Background: in a tracked pool cleaner one wide idler drives two shafts that lie end to end. Each shaft carries one of these gears, so 40,000 are needed a year.

Measured along the shaft from the gear's inboard face:

- The idler has 53 teeth, module 1, and its axis is 38.5 mm from the shaft's. Its teeth cover 0 to 7.
- The other shaft's gear is 1 mm away, at -1.
- A bearing's inner ring, 10 mm bore, begins at 8.7. The gear should stand close to it, so that neither can wander.
- The shaft is a four-armed cross, arms 2.8 mm wide and 9.8 mm across. The gear is pushed on by hand or a light press.
- The floor below is 13.8 mm from the axis.
- It turns at 176 rpm and carries 0.64 N m at a stall.
- Flooded, with fine sand and no lubricant.

At module 1 and 38.5 mm from a 53-tooth idler, the gear has 24 teeth. Acetal is the usual choice for small gears running in water, and at this number a mould is the only sensible way.

The teeth are 7 mm wide, all that the idler's share allows. At 0.64 N m they carry 640 / 12 = 53 N, about 23 MPa at the root. Their tips reach 13 mm and clear the floor by 0.8.

The cross bore passes the torque through four arms, so there is no key or pin. It tapers slightly, from a 0.04 mm squeeze to 0.05 mm of clearance a side, which starts easily and ends snug. A 12.8 mm collar carries it on to 8.5 and stops 0.2 mm short of the bearing.

A pocket 5 mm deep round the bore leaves a 2 mm web and walls of under 2 mm, so the teeth don't sink out of round as they cool. Only between the bore's arms, where the collar lies on the web, is the plastic 3.5 mm thick; it may sink a little there, away from the teeth.

The part in CadQuery (millimetres):

```python
"""Drive gear. It is pressed onto the cross of a drive shaft."""

import math
import cadquery as cq

DRAFT = 0.6
SLOPE = math.tan(math.radians(DRAFT))
DRIVE_GEAR = 24
BACKLASH = 0.22
FACE = 7
GEAR_COLLAR = 1.5
SPLINE_D = 10
SPLINE_RIB = 2.8


def polar(r, degrees):
    return (r * math.cos(math.radians(degrees)), r * math.sin(math.radians(degrees)))


def outline(points, z=0):
    """A closed wire through corners (u, v); an entry [(u, v)] is a point on an arc between its neighbours."""
    wire, via = cq.Workplane("XY", origin=(0, 0, z)).moveTo(*points[0]), None
    for point in points[1:]:
        if isinstance(point, list):
            via = point[0]
        elif via:
            wire, via = wire.threePointArc(via, point), None
        else:
            wire = wire.lineTo(*point)
    return wire.close()


def ruled(*sketches):
    return cq.Workplane(obj=cq.Solid.makeLoft([sketch.val() for sketch in sketches], True))


def peg(d, start, end):
    """A round boss or cored hole, d across at start, that narrows by its draft toward end."""
    height = end - start
    return cq.Workplane(obj=cq.Solid.makeCone(d / 2, d / 2 - SLOPE * height, height, cq.Vector(0, 0, start)))


def teeth(count, tip=0.8, root=1.25, thin=BACKLASH / 2):
    """Involute teeth of module 1 and 20 degrees, one on +u."""
    pitch, pressure = count / 2, math.radians(20)
    base = pitch * math.cos(pressure)
    low, high = pitch - root, pitch + tip

    def half(r):
        a = math.acos(base / max(r, base))
        return math.degrees((math.pi / 2 - thin) / count + math.tan(pressure) - pressure - math.tan(a) + a)

    start, points = max(low, base), []
    flank = [start, (start + high) / 2, high]
    for k in range(count):
        turn = 360 * k / count
        up, down = ([polar(r, turn + way * half(r)) for r in flank] for way in (-1, 1))
        foot = [[polar(low, turn + way * half(low))] if low < base - 0.05 else [] for way in (-1, 1)]
        points += [*foot[0], up[0], [up[1]], up[2], down[2], [down[1]], down[0], *foot[1]]
    return points


def cross(d=0.0):
    """The section of a drive shaft: four ribs within a circle."""
    r, w = SPLINE_D / 2 - 0.1 + d, SPLINE_RIB / 2 + d
    a = math.degrees(math.asin((w - 0.1) / r))
    return [p for k in range(0, 360, 90) for p in (polar(r, k - a), [polar(r, k)], polar(r, k + a), polar(w * math.sqrt(2), k + 45))]


top, web = FACE + GEAR_COLLAR, FACE - 2
bore = ruled(outline(cross(-0.04)), outline(cross(0.05), top))
hub = ruled(outline(cross(1.6 - 0.02 * web)), outline(cross(1.6), web))
recess = peg(DRIVE_GEAR - 6.2, 0, web).cut(hub)

result = (
    outline(teeth(DRIVE_GEAR, 1))
    .extrude(FACE)
    .union(peg(SPLINE_D + 2.8, FACE, top))
    .cut(bore)
    .cut(recess)
)
```
